In a drone's camera gimbal this crank hangs from the yaw motor and carries the roll motor.

Datum: where the axes meet; y aft, z up.

- Yaw motor, 28 mm: turning face at z 67, body above, 8 mm pilot.
- Roll motor, 28 mm: fixed face at y 74, body in front, 13 mm pilot. Its socket is 10.5 mm above its axis, and one of its screws is straight below.
- Both: three M2 on a 19 mm circle, driven from outside.
- Four 1.3 mm leads with plugs 4.3 x 1.8 mm come down the yaw motor's hollow shaft. One ends at the roll motor's socket, three go on through its shaft. Rain must be kept off them.
- Load: 0.17 kg beyond the roll motor. The gimbal's first natural frequency should exceed 57 Hz.
- Hand turning must stop soon after 150° each way, against a fixed lug 8 mm wide in front, at radius 14.8 to 17.5, above z 74.2.
- Keep within 88 mm of the yaw axis. Near the mid-plane, the rolling yoke fills y below 60.5 up to z 22, and the head turns within 39 mm of the datum.
- 120 a year.

Stiffness decides the material: 6061 has about 40 times the modulus of printed nylon. One milled block also keeps both motor seats square to each other.

The crank is a box 16 mm wide, with 1.5 mm walls and a 0.8 mm floor. It is open on one side so that leads can be laid in, and rebated there for a bonded lid, which closes the box against twist. Whether the gimbal then clears 57 Hz has to be tested.

A cup with a 1 mm wall surrounds the end of each motor. The motors bolt to 1.5 mm webs, and the cups' open outer ends let the driver in. Once the leads are laid, a bonded cap shuts each of these ends against rain. A 5 mm high window from each cup into the box passes the plugs. A hole in the lower web reaches the roll motor's socket.

The upper cup faces the rain, so it has a 1.5 mm drain. A lug on its rim, 8 mm wide and up to z 77.8, meets the fixed one at about 152°. Inside corners of the box have radii of at least 3.2 mm for the cutter.

The part in CadQuery (millimetres):

```python
"""Yaw arm."""

import cadquery as cq

M2_CLEAR = 2.4
GM_L = 13
YAW_GM_L = 18
GM_CIRCLE = 19
BASE_PILOT = 13
ROTOR_PILOT = 8
GM_SOCKET_R = 10.5
GM_WINDOW = (3.6, 6)
WEB = 1.5
CUP_WALL = 1
CUP_DRAIN = 1.5
YAW_BASE = 85
YAW_CUP = (57, 73)
YAW_CUP_D = 35
ROLL_FACE, ROLL_CUP, ROLL_CUP_D = 61, (64, 84), 32.5
YAW_ARM_W, YAW_ARM_NECK, YAW_ARM_BEND = 16, 70, 8
YAW_ARM_TOP, YAW_ARM_UNDER = [(0, 70), (34, 70), (ROLL_CUP[1], 25), (ROLL_CUP[1], 0)], [(0, YAW_CUP[0]), (24, YAW_CUP[0]), (YAW_ARM_NECK, 22), (YAW_ARM_NECK, 0)]
ARM_BLEND, ARM_CORNER = 5, 3.2  # the cutters' radii where the arm meets its cups
ARM_WALL, ARM_FLOOR, ARM_LEDGE, ARM_ROOM_ENDS = 1.5, 0.8, 0.7, (19.2, 17.6)  # the arm's hollow ends at that y and that z
LID_T = 0.8
LID_SUNK = 0.5
CUP_WAY_D, CUP_WAY_W, CUP_WAY_REACH, CUP_WAY_SUNK = 16, 5, 5.2, 2.5  # the window from each cup into the arm
YAW_LUG_W = 8
YAW_LUG_TOP = 77.8


def inset(outline, by):
    """An anticlockwise outline with every side moved inward."""
    corners = [cq.Vector(*p) for p in outline]
    inward = [cq.Vector(0, 0, 1).cross(b - a).normalized() for a, b in zip(corners, corners[1:] + corners[:1])]
    return [(p + (m + n) * (by / (1 + m.dot(n)))).toTuple()[:2] for p, m, n in zip(corners, inward[-1:] + inward, inward)]


def stop_lug(side, bore):
    """A piece of a ring round the yaw motor. One on each side of the joint keeps a hand from wringing the harness"""
    return (
        cq.Sketch()
        .circle(YAW_CUP_D / 2)
        .circle(bore / 2, mode="s")
        .push([(0, side * YAW_CUP_D / 2)])
        .rect(YAW_LUG_W, YAW_CUP_D, mode="i")
        .reset()
    )


YAW_ARM_CUPS = [(cq.Plane((0, 0, YAW_CUP[0]), (1, 0, 0), (0, 0, 1)), YAW_CUP[1] - YAW_CUP[0], YAW_CUP_D, YAW_BASE - YAW_GM_L - YAW_CUP[0], ROTOR_PILOT),
                (cq.Plane((0, ROLL_CUP[1], 0), (1, 0, 0), (0, -1, 0)), ROLL_CUP[1] - ROLL_CUP[0], ROLL_CUP_D, ROLL_CUP[1] - ROLL_FACE - GM_L, BASE_PILOT)]


def round_corners(sketch, *corners):
    """Fillets the sketch at the vertex nearest to each (point, radius)."""
    for point, radius in corners:
        sketch = sketch.vertices(cq.selectors.NearestToPointSelector((*point, 0))).fillet(radius).reset()
    return sketch


def arm_side():
    """The yaw arm seen from its side, running on past both cups."""
    nose, rim = -YAW_CUP_D / 2 - 1, ROLL_CUP_D / 2
    roll_cup = [(YAW_ARM_NECK, rim), (ROLL_CUP[0], rim), (ROLL_CUP[0], -rim - 1), (ROLL_CUP[1], -rim - 1)]
    points = [(nose, YAW_CUP[0]), *YAW_ARM_UNDER[1:3], *roll_cup, *YAW_ARM_TOP[2:0:-1], (nose, YAW_ARM_TOP[0][1])]
    side = cq.Sketch().polygon(points + points[:1])
    return round_corners(side, *[(corner, ARM_CORNER) for corner in (*YAW_ARM_UNDER[1:3], roll_cup[0])], *[(corner, YAW_ARM_BEND) for corner in YAW_ARM_TOP[1:3]])


def arm_room(grow=0):
    """The yaw arm's hollow, seen from its side."""
    wall, (y, z) = ARM_WALL - grow, [end - grow for end in ARM_ROOM_ENDS]
    _, under_a, under_b, _, _, top_b, top_a, _ = inset(YAW_ARM_UNDER + YAW_ARM_TOP[::-1], wall)
    ends = [(y, top_a[1]), (y, under_a[1]), (under_b[0], z), (top_b[0], z)]
    points = [*ends[:2], under_a, under_b, *ends[2:], top_b, top_a]
    room = cq.Sketch().polygon(points + points[:1])
    return round_corners(room, *[(corner, ARM_CORNER + grow) for corner in ends], *[(corner, 1 + wall) for corner in (under_a, under_b)], *[(corner, YAW_ARM_BEND - wall) for corner in (top_a, top_b)])


def cup_plan(d, blend=ARM_BLEND):
    """A cup seen along its axis, blending into the arm."""
    return (
        cq.Sketch()
        .circle(d / 2)
        .push([(0, 50)])
        .rect(YAW_ARM_W, 100)
        .reset()
        .clean()
        .vertices(cq.selectors.BoxSelector((-YAW_ARM_W, 1, -1), (YAW_ARM_W, d / 2, 1)))
        .fillet(blend)
        .reset()
    )


# Milled from one block
yaw_end, roll_end = [
    cq.Workplane(end).placeSketch(cup_plan(d)).extrude(YAW_CUP_D, both=True)
    for end, _, d, _, _ in YAW_ARM_CUPS
]
arm = (
    yaw_end.union(roll_end)
    .intersect(cq.Workplane("YZ").placeSketch(arm_side()).extrude(YAW_CUP_D, both=True))
    .union(cq.Workplane("XY", origin=(0, 0, YAW_ARM_TOP[0][1])).circle(YAW_CUP_D / 2).extrude(YAW_CUP[1] - YAW_ARM_TOP[0][1]))
)

for end, length, d, seat, pilot in YAW_ARM_CUPS:
    bore = d / 2 - CUP_WALL
    cup = cq.Workplane(end)
    arm = (
        arm.cut(cup.circle(bore).extrude(seat - WEB))
        .cut(cup.circle(pilot / 2).extrude(length))
        .cut(cup.polarArray(GM_CIRCLE / 2, -90, 360, 3).circle(M2_CLEAR / 2).extrude(length))
        .cut(cup.workplane(offset=seat).circle(bore).extrude(length - seat))
        .cut(cup.workplane(offset=CUP_WAY_SUNK).moveTo(0, bore + CUP_WAY_REACH - CUP_WAY_D / 2).circle(CUP_WAY_D / 2).extrude(CUP_WAY_W))
    )

arm = arm.union(
    cq.Workplane("XY", origin=(0, 0, YAW_CUP[1]))
    .placeSketch(stop_lug(1, YAW_CUP_D - 2 * CUP_WALL))
    .extrude(YAW_LUG_TOP - YAW_CUP[1])
)

# rain leaves the upper cup here
arm = arm.cut(
    cq.Workplane("YZ", origin=(YAW_CUP_D / 2, 0, YAW_BASE - YAW_GM_L + CUP_DRAIN / 2))
    .circle(CUP_DRAIN / 2)
    .extrude(3 * CUP_WALL / 2, both=True)
)

# over the roll motor's socket
arm = arm.cut(
    cq.Workplane(YAW_ARM_CUPS[1][0])
    .moveTo(0, GM_SOCKET_R)
    .circle(GM_WINDOW[1] / 2)
    .extrude(YAW_ARM_CUPS[1][3])
)

for grow, depth in ((0, YAW_ARM_W - ARM_FLOOR), (ARM_LEDGE, LID_SUNK + LID_T)):
    arm = arm.cut(cq.Workplane("YZ", origin=(-YAW_ARM_W / 2, 0, 0)).placeSketch(arm_room(grow)).extrude(depth))

result = arm
```
